When a vehicle lift is locked, this cross pin sits behind the teeth of two racks and holds the whole load. From its middle, the racks lie between 36 and 51 mm out on each side; they are 450 HB steel with round pockets of 16.3 mm radius. Two 10 mm plates carry the pin, with their inner faces 53 mm from the middle and 25 mm holes. Each plate pulls with 73 kN. The two plates must move as one. While the lift rises the pin rides over the teeth and drops in behind each. There is at least 40 mm of free space outside each plate. 400 a year.

The rack pockets call for a 32 mm body, which leaves 0.3 mm all round. Each plate's pull acts about 15 mm outside its rack: 73 kN x 14.7 mm is 1.07 kNm, or 330 MPa in the body. I turn the pin from toughened 42CrMo4 and induction harden it to 52 HRC where it meets the racks, so it resists wear from 450 HB teeth. The ends stay tough.

At 53 mm the body steps down to a 24.9 mm seat and then to M20. The seat is 9 mm long, 1 mm less than the plate, so a locknut on an M20 washer, 37 mm across and 3 mm thick, clamps the plate against the shoulder instead of running up on the seat. Without the washer the nut's face, about 28 mm across, would bear only on a 1.5 mm rim round the 25 mm hole. That ties both plates into one frame. The ends are alike, each 42 mm beyond the shoulder, and can be turned with the same program.

The part in CadQuery (millimetres):

```python
"""Latch pin."""

import cadquery as cq

PLATE = 10
PLAY = 0.1
LATCH_THREAD = (20, 2.5)
EAR_GAP = 106
LATCH_PIN_D, LATCH_SEAT, LATCH_STUB = 32, 25, 42


body, seat, thread = LATCH_PIN_D / 2, (LATCH_SEAT - PLAY) / 2, LATCH_THREAD[0] / 2
shoulder, end = EAR_GAP / 2, EAR_GAP / 2 + LATCH_STUB
pin = (
    cq.Workplane("XZ")
    .polyline([(0, 0), (body, 0), (body, shoulder), (seat, shoulder), (seat, shoulder + PLATE - 1),
               (thread, shoulder + PLATE - 1), (thread, end - 1.5), (thread - 1.5, end), (0, end)])
    .close()
    .revolve(360, (0, 0, 0), (0, 1, 0))
    .mirror("XY", union=True)
)

result = pin
```
